A wheel fork is turned about its kingpin by a tie rod, and this lever joins the two. From the kingpin's axis, the fork's top is a 10 mm structural steel plate whose rear edge lies 55 mm behind and is flat for 30 mm to each side. The tie rod's M12 bolt stands 190 mm behind and 58 mm outward, and its rod end hangs below the lever. The rod pushes and pulls with up to 5 kN, at angles that change with the steering. Left and right wheels need mirrored levers, 360 pieces a year in all.

The lever continues the fork's top plate, so it is cut from S355 of the same 10 mm and butt-welded to the edge from both sides. A flat blank serves either wheel: turned over, the right one becomes the left.

The root uses the full 60 mm of flat edge. Even if the rod pulled square to the lever, 5 kN x 147 mm = 0.73 kN·m would give 122 MPa there. Toward the bolt the moment falls, and the lever narrows with it. The rod's axis also lies 11 mm under the lever, so 16 mm below its middle, and 5 kN x 16 mm = 0.08 kN·m can bend the lever flatwise all the way to the bolt. That adds at most 80 MPa at the root, 202 MPa in all, and gives 179 MPa across the hole, where 26.8 mm of width remain. S355 yields at 355 MPa. At the bolt at least 12 mm of metal remain round the hole, and the corners are rounded to 17 mm.

The hole's position decides how the two wheels of an axle aim, so the 12.2 mm hole is drilled after welding, measured from the kingpin.

The model, in CadQuery:

```python
"""Steering arm."""

import cadquery as cq

BEND_R = {2: 2, 3: 3, 4: 5, 5: 6, 6: 8, 10: 12}  # inside radius for each thickness
FORK_T = 10
FORK_IN = 84
FORK_L = 110
STEERING_ARM, ARM_OUT = 190, 58

root = FORK_IN / 2 - BEND_R[FORK_T]
result = (
    cq.Workplane("XY")
    .polyline([
        (-root, -FORK_L / 2),
        (root, -FORK_L / 2),
        (ARM_OUT + 24, -STEERING_ARM - 12),
        (ARM_OUT - 10, -STEERING_ARM - 26),
    ])
    .close()
    .extrude(FORK_T)
    .edges("|Z and (not >Y)")
    .fillet(17)
    .faces(">Z")
    .workplane(origin=(ARM_OUT, -STEERING_ARM, FORK_T))
    .hole(2 * 6.1)
)
```
